- Five a year. It closes the front and right side of a small computer on a walking robot's deck.
- Datum: computer's centre on the deck, x left, y rear, mm.
- A lid of 90 × 82 has its underside at z = 18 and presses the wall onto the deck. Its lip, 86.4 × 78.4 outside, hangs 2 down within the wall.
- The lid closes the rear from x = −34.7 leftward. The left side stays open for plugs from y = −31 to 31.
- The lid's air grille sits in the front face: 61.3 wide at z = 18, 49.4 wide at z = 11.3.
- The board inside is 85 × 77 and lies from z = 7 to 8.6. Screws draw the lid's four posts, 9.4 long, down onto it.
- The deck's right edge draws in to x = −42 at the robot's waist, which leaves no deck under the wall's right side from y = 0 to 26.
- Right-hand sockets, all at z = 11.45: USB, 13.2 × 5.7, at y = 19; two audio, 3.6 across, at y = −14 and −3.
- A blower draws 0.5 l/s, partly through this wall.

Front, side and two corners can be one strip. I laser-cut it from 1.52 mm aluminium 5052-H32 and give it three upright bends with a 3 mm inner radius, then tumble it. The lid's lip locates it and the lid clamps it on foam tape, so it needs no holes for screws. The right side bridges the 26 mm without deck.

The lid's posts stop on the board with its underside at z = 18. A wall 18 mm high would just fill that height, and a few tenths too much in posts or board would leave it loose. So its lower edge stays 0.5 mm above the deck, on soft open-cell foam tape 1 mm thick, which the lid squeezes to half. With 0.3 mm of scatter either way the tape is 0.2 to 0.8 mm thick, and still presses the wall against the lid. The tape ends where the wall ends, as the lid's rear comes down to the deck itself.

At each end the strip turns the corner and runs on to 10 mm from it. These returns let a 17.5 mm high wall stand by itself during assembly, and they stop where the plugs and the lid's rear begin.

The front edge dips 7 mm, from 62 mm wide to 50 mm, which leaves about 0.3 mm round the grille. Below it are thirteen upright slots of 1.6 × 6 mm, 118 mm² in all. If they had to pass the whole 0.5 l/s, the air would move at 4.2 m/s; the open left side takes a share. The slots lie below the board's top, so their air goes under the board and up round its edges, where the gap to the wall is 1 mm.

The USB window is 14.2 × 6.7 mm, a little larger than its socket. For audio that would be too small: the sockets' mouths lie at the board's edge, 2.5 mm behind the wall's outer face, and at a 5 mm hole a plug's body would stop that much short of home. The audio holes are therefore 9 mm, which leaves 2 mm between them and passes plug bodies of up to 8 mm with 0.5 mm to spare all round.

CAD program (FreeCAD, mm):

```python
"""Computer wall. The front and the right side of the computer, with a short return at each end."""

import FreeCAD as App
import Part
from FreeCAD import Vector

SHEET_T = 1.52
TAPE_T = 0.5  # foam tape under the wall, 1 thick until the lid squeezes it
BOARD_POST_H = 7
CASE_L, CASE_W, CASE_H, CASE_R, CASE_RETURN = 90, 82, 18, 3, 10
VENT_COUNT, VENT_PITCH, VENT_W, VENT_H, VENT_Z = 13, 4.5, 1.6, 6, 5.5
DIP_TOP, DIP_BOTTOM, DIP_H = 62, 50, 7
BOARD_T = 1.6
BOARD_TOP = BOARD_POST_H + BOARD_T
USB_SOCKET = (14, 13.2, 5.7)
PORT_Z = BOARD_TOP + USB_SOCKET[2] / 2
RADIO_PORT_Y = 19
AUDIO_Y, AUDIO_D = (-14, -3), 9  # the plugs' bodies pass through the wall
DIP = [(-DIP_TOP / 2, CASE_H), (-DIP_BOTTOM / 2, CASE_H - DIP_H), (DIP_BOTTOM / 2, CASE_H - DIP_H), (DIP_TOP / 2, CASE_H)]
RADIO_WINDOW = (USB_SOCKET[1] + 1, USB_SOCKET[2] + 1)
CUT_DEPTH = 3 * SHEET_T  # from one sheet outside the wall to one sheet inside it


def front_wall_openings():
    y = -CASE_W / 2 - SHEET_T
    profiles = [Part.makePolygon([Vector(x, y, z) for x, z in DIP + DIP[:1]])]
    r = VENT_W / 2
    low, high = VENT_Z - VENT_H / 2, VENT_Z + VENT_H / 2
    for i in range(VENT_COUNT):
        x = (i - (VENT_COUNT - 1) / 2) * VENT_PITCH
        bottom_left, bottom_right = Vector(x - r, y, low + r), Vector(x + r, y, low + r)
        top_left, top_right = Vector(x - r, y, high - r), Vector(x + r, y, high - r)
        profiles.append(Part.Wire([
            Part.Arc(bottom_left, Vector(x, y, low), bottom_right).toShape(),
            Part.LineSegment(bottom_right, top_right).toShape(),
            Part.Arc(top_right, Vector(x, y, high), top_left).toShape(),
            Part.LineSegment(top_left, bottom_left).toShape(),
        ]))
    return [Part.Face(p).extrude(Vector(0, CUT_DEPTH, 0)) for p in profiles]


def side_wall_openings():
    x = -CASE_L / 2 - SHEET_T
    w, h = RADIO_WINDOW
    openings = [Part.makeBox(CUT_DEPTH, w, h, Vector(x, RADIO_PORT_Y - w / 2, PORT_Z - h / 2))]
    for y in AUDIO_Y:
        openings.append(Part.makeCylinder(AUDIO_D / 2, CUT_DEPTH, Vector(x, y, PORT_Z), Vector(1, 0, 0)))
    return openings


def rounded_box(length, width, radius):
    box = Part.makeBox(length, width, CASE_H - TAPE_T, Vector(-length / 2, -width / 2, TAPE_T))
    uprights = [e for e in box.Edges if abs(e.Vertexes[0].Z - e.Vertexes[1].Z) > 1]
    return box.makeFillet(radius, uprights)


def case_band():
    """The computer's sides."""
    band = rounded_box(CASE_L, CASE_W, CASE_R + SHEET_T)
    band = band.cut(rounded_box(CASE_L - 2 * SHEET_T, CASE_W - 2 * SHEET_T, CASE_R))
    gap_w = CASE_W - 2 * CASE_RETURN
    return band.cut(Part.makeBox(CASE_RETURN, gap_w, CASE_H, Vector((CASE_L - CASE_RETURN) / 2, -gap_w / 2, 0)))


wall = case_band()
wall = wall.cut(Part.makeBox(CASE_L, CASE_W, CASE_H, Vector(CASE_RETURN - CASE_L / 2, 0, 0)))
wall = wall.cut(front_wall_openings())
wall = wall.cut(side_wall_openings())

result = wall
Part.show(result)
```
